On a spraying drone, liquid comes down a thin aluminium tube to a nozzle at its lower end. This part joins the two.

- Tube: 16 mm outside, 14 mm inside, cut square.
- Nozzle: male G1/8 thread that enters 6 mm. It has to be turned until its flat spray fan stands across the flight, then locked there by its own nut, 14 mm across flats, which seals with an O-ring against this part.
- The nozzle must screw off for cleaning without disturbing the joint with the tube.
- Pressure: 4 bar. Farm chemicals, inside and out.
- Knocks from crop stems.
- 300 a year.

The tube's 14 mm bore is wider than the nozzle's 9.73 mm thread, so a turned plug of 6061 fills it and brings the thread. It stays in the tube for good, and only the nozzle comes off.

A 13.8 mm spigot, 12 mm long, is bonded into the 14 mm bore with 0.1 mm of adhesive all round. Four bar on that bore pushes with 0.4 x 154 = 62 N. Spread over 520 mm² of bond, that is 0.12 MPa, so the length is there for knocks rather than pressure.

A 21 mm flange, 5 mm thick, stops on the tube's end and covers its edge. Its lower face is flat and wider than the nozzle's nut, so nut and O-ring seat fully at whatever angle the fan ends up.

The thread is 9 mm deep for the nozzle's 6 mm, which leaves room to turn it into line. An 8.8 mm bore carries on above it. Anodising in a bath protects the bore and the thread as well as the outside.

The part in CadQuery (millimetres):

```python
"""Nozzle adapter."""

import cadquery as cq

BOND = 0.1  # adhesive all round the spigot, on each side
EDGE = 0.5  # lead-in chamfer
G18_D = 9.73
DROP_BORE = 14
ADAPTER_D = 21
ADAPTER_T = 5
ADAPTER_L = 12
ADAPTER_BORE = 8.8
ADAPTER_TAPPED = 9

ADAPTER_R = (DROP_BORE - 2 * BOND) / 2
ADAPTER_OUTSIDE = [(ADAPTER_R - EDGE, ADAPTER_L), (ADAPTER_R, ADAPTER_L - EDGE), (ADAPTER_R, 0), (ADAPTER_D / 2, 0), (ADAPTER_D / 2, -ADAPTER_T)]

end = ADAPTER_TAPPED - ADAPTER_T

result = (
    cq.Workplane("XZ")
    .polyline([(ADAPTER_BORE / 2, ADAPTER_L), *ADAPTER_OUTSIDE, (G18_D / 2, -ADAPTER_T), (G18_D / 2, end), (ADAPTER_BORE / 2, end)])
    .close()
    .revolve(360, (0, 0), (0, 1))
)
```
